- Lets a user lift a filter cartridge out of a fume extractor by hand. The cartridge sits with only about 2 mm between its frame and the housing, too little for fingers.
- Datum: the top outer edge of the card frame, which is rounded to 3 mm. The frame's top reaches 8.3 mm inward from there; beyond that lies the air window, 150 mm square.
- A foam band 15 mm high is stuck round the frame's outside afterwards, from the top edge down, and presses on the housing.
- A felt pad 3 mm thick lies on the frame in use, and the lid's underside is 9.7 mm above the frame. The part must stay under the pad and block little of the window.
- Pull: 30 N for the cartridge. Two tabs share it, but one may have to take it all.
- Two per extractor, 40,000 a year.

There is no height for a standing handle, so this is a ribbon that lies flat under the pad and is raised by hand. PET film 0.2 mm thick hardly lifts the felt and bends easily. At 12 mm wide it carries 30/(12 × 0.2) = 12.5 MPa if one tab takes the whole pull, which is low for PET film.

The root runs 12 mm down the outside of the frame and is glued there. An upward pull then loads the glue in shear; glue on the frame's top alone would be peeled. The straight part of the root gives 12 × 9 = 108 mm², so the shear is 30/108 = 0.28 MPa. The root ends inside the 15 mm foam band, which covers it and presses it to the card.

The bend has the frame's own 3 mm radius, so the film lies close round the edge. Then come 3 mm flat on the frame and 24 mm to grip. Two tabs cover about 2% of the window.

The blank is a plain strip, die cut and folded once.

The model, in FreeCAD:

```python
"""Pull tab. Lies flat under the pad, and is raised to lift the cartridge out."""

import math

import FreeCAD as App
import Part
from FreeCAD import Vector

FRAME_T = 1.5
TAB_W = 12
TAB_T = 0.2
TAB_ROOT, TAB_R = 12, 2 * FRAME_T  # glued to the frame's wall and folded over its edge
TAB_LAP = 3
TAB_GRIP = 24

y = -TAB_W / 2
tip = -TAB_R - TAB_LAP - TAB_GRIP
r_out = TAB_R + TAB_T
bend = Vector(-TAB_R, y, -TAB_R)  # centre of the fold
diagonal = Vector(math.sqrt(0.5), 0, math.sqrt(0.5))

# Side profile: up the outside, over the fold to the tip, and back along the inside
root_out = Vector(TAB_T, y, -TAB_ROOT)
fold_out_1 = Vector(TAB_T, y, -TAB_R)
fold_out_2 = Vector(-TAB_R, y, TAB_T)
tip_out = Vector(tip, y, TAB_T)
tip_in = Vector(tip, y, 0)
fold_in_2 = Vector(-TAB_R, y, 0)
fold_in_1 = Vector(0, y, -TAB_R)
root_in = Vector(0, y, -TAB_ROOT)

profile = Part.Wire([
    Part.LineSegment(root_out, fold_out_1).toShape(),
    Part.Arc(fold_out_1, bend + diagonal * r_out, fold_out_2).toShape(),
    Part.LineSegment(fold_out_2, tip_out).toShape(),
    Part.LineSegment(tip_out, tip_in).toShape(),
    Part.LineSegment(tip_in, fold_in_2).toShape(),
    Part.Arc(fold_in_2, bend + diagonal * TAB_R, fold_in_1).toShape(),
    Part.LineSegment(fold_in_1, root_in).toShape(),
    Part.LineSegment(root_in, root_out).toShape(),
])
tab = Part.Face(profile).extrude(Vector(0, TAB_W, 0))

result = tab
Part.show(result)
```
